- Job: outer ring of a crossed roller bearing, and at once the body and turning flange of a gear reducer. Depths run from its front face.
- Host: 90 h7 pilot; eight M4 bolts straight through on 82.4, every 45° from 0°.
- Rollers: 44 of 3.5 x 3.4, crossed, on a 70 circle at depth 8.25. They go in after the one-piece inner ring, whose outside is 69.
- A fixed ring of 63 diameter passes through the front. A 63 x 70 x 3 lip seal, fitted from behind, runs on it.
- At the rear, a thin steel gear seats at depth 17 with a 73.994 spigot 2 mm long and an O-ring 72 x 1 ahead of it. It must stay on before the host's bolts are in.
- Loads: 95 N m torque; 90 N m tilting.
- The bearing must be able to be reopened. 6,000 a year.

Only 1.4 mm lies between the roller track and the bolt holes, so bearing ring and housing are one piece. It is 100Cr6, forged, turned, induction hardened along the track and ground.

The ring isn't split, so the track doesn't depend on bolt tension. The rollers enter through a radial hole of 5.5 mm, midway between two bolt holes; a crossed roller spans 4.7 mm. A 3 mm pin hole from the rear crosses it to lock a plug. It widens to 5 mm at its mouth, so a collet can grip the pin.

A front wall 1.2 mm thick stops the seal and clears the fixed ring by 0.15 mm. Behind the seal bore a short cone leads the seal in.

The 74 mm register centres the gear, with an undercut ahead for the O-ring. Two M4 threads hold the gear until the host's bolts are in. Only 0.95 mm of steel remains between the grease room and the bolt holes.

The part in CadQuery (millimetres):

```python
"""Outer ring. The crossed roller bearing's outer ring, which is the unit's body and output flange."""

from math import cos, radians, sin, sqrt, tan
import cadquery as cq

EDGE = 0.3
DRILL_POINT = 140
OUTER_D, OUTER_W, OUTER_EDGE = 90, 17, 0.4  # 90 h7 is the host's pilot
BOLT_CIRCLE, BOLT_HOLE, BOLTS = 82.4, 4.5, 8  # ISO 273 medium clearance for M4
WALL_BORE = 63.3
WALL_T, SEAL_D, SEAL_W = 1.2, 70, 3  # the oil seal lies behind the front wall
SEAL_LEAD_IN = 0.8
CORNER_R = 0.5
REGISTER_D, REGISTER_L = 74, 2  # centres the thin gear
ROOM_D, ROOM_Z, ROOM_W = 76, -11.8, 1.6  # grease room
GLAND_DEPTH = 0.75
GLAND_D, UNDERCUT_W = 74.2, 0.8  # the O-ring lies ahead of the thin gear's spigot, in the register's undercut
KEEPER_M = 4
KEEPERS = 2
KEEPER_ANGLE = 67.5
KEEPER_THREAD = 7
KEEPER_DRILL = 3.3
KEEPER_DEPTH = 8.5
GLAND_Z = REGISTER_L + GLAND_DEPTH - OUTER_W
SEAL_END = -WALL_T - SEAL_W
TRACK_D, TRACK_GAP, INNER_W = 70, 1, 6.5
ROLLER_D = 3.5
TRACK_HALF = ROLLER_D / sqrt(2)
OUTER_LAND = TRACK_D + TRACK_GAP
RELIEF_W, RELIEF_DEPTH = 0.8, 0.1  # grinding relief and grease channel at the root of each groove
PLUG_D = 5.5
PLUG_ANGLE = 202.5
PIN_D = 3
PIN_CIRCLE = 81
PIN_DEPTH = 15
COLLET_D, COLLET_DEPTH = 5, 2.8  # room round the pin's end for a puller's collet
SPLINE_RISE = 2.5
SPLINE_T = 7.5
INNER_Z = SPLINE_RISE - SPLINE_T
TRACK_Z = INNER_Z - INNER_W / 2


def polar(r, angle):
    return r * cos(radians(angle)), r * sin(radians(angle))


def spread(count, start=0):
    return [start + 360 * k / count for k in range(count)]


def on_circle(d, angles):
    return [polar(d / 2, a) for a in angles]


BOLT_PLACES = on_circle(BOLT_CIRCLE, spread(BOLTS))
KEEPER_PLACES = on_circle(BOLT_CIRCLE, spread(KEEPERS, KEEPER_ANGLE))
PIN_PLACE = polar(PIN_CIRCLE / 2, PLUG_ANGLE)


def rims(piece, *places):
    """The round edges of the given diameters and heights."""
    return piece.edges("%CIRCLE").filter(
        lambda e: any(abs(2 * e.radius() - d) < 1e-4 and abs(e.Center().z - z) < 1e-4 for d, z in places)
    )


def point_length(d):
    return d / 2 / tan(radians(DRILL_POINT / 2))


def blind_hole(d, depth, mouth_d, mouth_depth):
    """A drilled hole up the z axis, with the drill's point and a wider mouth."""
    return (
        cq.Workplane("XZ")
        .polyline([
            (0, 0),
            (mouth_d / 2, 0),
            (mouth_d / 2, mouth_depth),
            (d / 2, mouth_depth),
            (d / 2, depth),
            (0, depth + point_length(d)),
        ])
        .close()
        .revolve(360, (0, 0), (0, 1))
    )


def roller_groove(z):
    """Section of the 90 degree track from its lower to its upper lip, with the relief at its root."""
    lip = TRACK_HALF - TRACK_GAP / 2
    flank_end = TRACK_D / 2 + TRACK_HALF - RELIEF_W / 2
    root = TRACK_D / 2 + TRACK_HALF + RELIEF_DEPTH
    return [
        (OUTER_LAND / 2, z - lip),
        (flank_end, z - RELIEF_W / 2),
        (root, z - RELIEF_W / 2),
        (root, z + RELIEF_W / 2),
        (flank_end, z + RELIEF_W / 2),
        (OUTER_LAND / 2, z + lip),
    ]


profile = [
    (WALL_BORE / 2, 0),
    (OUTER_D / 2, 0),
    (OUTER_D / 2, -OUTER_W),
    (REGISTER_D / 2, -OUTER_W),
    (REGISTER_D / 2, GLAND_Z - UNDERCUT_W),
    (GLAND_D / 2, GLAND_Z - UNDERCUT_W),
    (GLAND_D / 2, GLAND_Z),
    (OUTER_LAND / 2, GLAND_Z),
    (OUTER_LAND / 2, ROOM_Z - ROOM_W),
    (ROOM_D / 2, ROOM_Z - ROOM_W),
    (ROOM_D / 2, ROOM_Z),
    (OUTER_LAND / 2, ROOM_Z),
    *roller_groove(TRACK_Z),
    (OUTER_LAND / 2, SEAL_END - SEAL_LEAD_IN),
    (SEAL_D / 2, SEAL_END),
    (SEAL_D / 2, -WALL_T),
    (WALL_BORE / 2, -WALL_T),
]

ring = cq.Workplane("XZ").polyline(profile).close().revolve(360, (0, 0), (0, 1))
ring = rims(ring, (SEAL_D, -WALL_T)).fillet(CORNER_R)
ring = rims(ring, (ROOM_D, ROOM_Z), (ROOM_D, ROOM_Z - ROOM_W)).fillet(EDGE)
ring = rims(ring, (OUTER_D, 0)).chamfer(OUTER_EDGE)
ring = rims(ring, (OUTER_D, -OUTER_W), (REGISTER_D, -OUTER_W), (OUTER_LAND, GLAND_Z)).chamfer(EDGE)

ring = ring.copyWorkplane(cq.Workplane("XY")).pushPoints(BOLT_PLACES).hole(BOLT_HOLE)

keeper_hole = blind_hole(KEEPER_DRILL, KEEPER_DEPTH, KEEPER_M, KEEPER_THREAD)
for x, y in KEEPER_PLACES:
    ring = ring.cut(keeper_hole.translate((x, y, -OUTER_W)))

loading_hole = (
    cq.Workplane(cq.Plane(origin=(0, 0, TRACK_Z), xDir=(0, 0, 1), normal=(*polar(1, PLUG_ANGLE), 0)))
    .circle(PLUG_D / 2)
    .extrude(OUTER_D)
)
ring = ring.cut(loading_hole)

pin_hole = blind_hole(PIN_D, PIN_DEPTH, COLLET_D, COLLET_DEPTH)
ring = ring.cut(pin_hole.translate((*PIN_PLACE, -OUTER_W)))

result = ring
```
